- Brings power down a boom tube from a power head to a small sun gear, at 12,000 rpm.
- Datum: the lower face of a sealed ball bearing, 8 × 22 × 7 mm, fixed in the gear case; sizes run upward. This bearing must hold the shaft endways.
- Sun gear: from -15 to -0.2 mm, bore 8.1 mm with two flats 6.3 mm apart. It must not drop off. Another shaft's end lies at -18 mm.
- Three oiled bushes in rubber, bore 8.1 mm and 12 mm long, centred at 184, 354 and 524 mm.
- Power head: a 5.1 mm square socket. The shaft must end at 575 mm, and the user pushes the two together without seeing them.
- Torque: 1.5 N m when the power head cuts out.
- Damp air, -20 to +40 °C. 50,000 a year.

At 12,000 rpm whirling matters more than strength. An 8 mm steel shaft over the longest span, about 180 mm, whirls near 30,000 rpm if its supports are stiff, which leaves room for the rubber's give. One diameter of 7.99 mm runs the whole way, so bar can be ground centreless and the bearing and bushes slide on.

The top 25 mm is milled to a 5.1 mm square, the weakest section: 1,500 / (0.208 × 5.1³) = 54 MPa. Heat-treated 42CrMo4 also resists wear in the socket. The last 4 mm taper to a 2.7 mm tip, which turns the square into line as the user pushes.

At the bottom, two flats 6.2 mm apart drive the sun gear. They end at the bearing, so it sits on a full round. One clip groove lies just above the bearing and one just below the gear; between them the clips hold gear, bearing and shaft together. The upper groove carries the torque on 6 mm of steel, at 35 MPa before its notch effect.

The shaft is 592 mm long and blackened.

The model, in CadQuery:

```python
"""Drive shaft, upright, with its lower end at z = 0.

The brief's datum, the bearing's lower face, is at z = 17.
CASE_Z, TUBE_TOP, TUBE_Z and SHAFT_Z are heights in the assembly, where that face lies at 292.
"""

import cadquery as cq

SMALL = (8, 22, 7)
SMALL_FLATS = 6.2
EASY = 0.01
CLIP_D = 6
GROOVE_W = 0.75
CASE_Z = 280
UPPER = dict(bearing=12)
LOWER = dict(seat=3)
TUBE_TOP = 867
SQUARE, SQUARE_L, TIP, TIP_L = 5.1, 25, 2.7, 4  # its pointed tip turns it into the socket
TUBE_Z, SHAFT_Z = CASE_Z + UPPER["bearing"] + SMALL[2], CASE_Z - LOWER["seat"] - 2

DRIVE_D = SMALL[0] - EASY
DRIVE_L, DRIVE_GROOVES = TUBE_TOP - SHAFT_Z, (CASE_Z - LOWER["seat"] - GROOVE_W - SHAFT_Z, TUBE_Z - SHAFT_Z)

# round shaft with a square upper end
part = (
    cq.Workplane("XY")
    .circle(DRIVE_D / 2)
    .extrude(DRIVE_L - SQUARE_L)
    .union(cq.Workplane("XY", origin=(0, 0, DRIVE_L - SQUARE_L)).rect(SQUARE, SQUARE).extrude(SQUARE_L))
)

# clip grooves
for z in DRIVE_GROOVES:
    part = part.cut(cq.Workplane("XY", origin=(0, 0, z)).circle(10).circle(CLIP_D / 2).extrude(GROOVE_W))

# two flats at the lower end
part = part.cut(
    cq.Workplane("XY")
    .pushPoints([(0, SMALL_FLATS / 2 + 3), (0, -SMALL_FLATS / 2 - 3)])
    .rect(20, 6)
    .extrude(DRIVE_GROOVES[1] - SMALL[2])
)

# pointed tip
flank = (
    cq.Workplane("YZ")
    .polyline([(SQUARE / 2, DRIVE_L - TIP_L), (SQUARE, DRIVE_L), (TIP / 2, DRIVE_L)])
    .close()
    .extrude(SQUARE, both=True)
)
for a in range(0, 360, 90):
    part = part.cut(flank.rotate((0, 0, 0), (0, 0, 1), a))

result = part
```
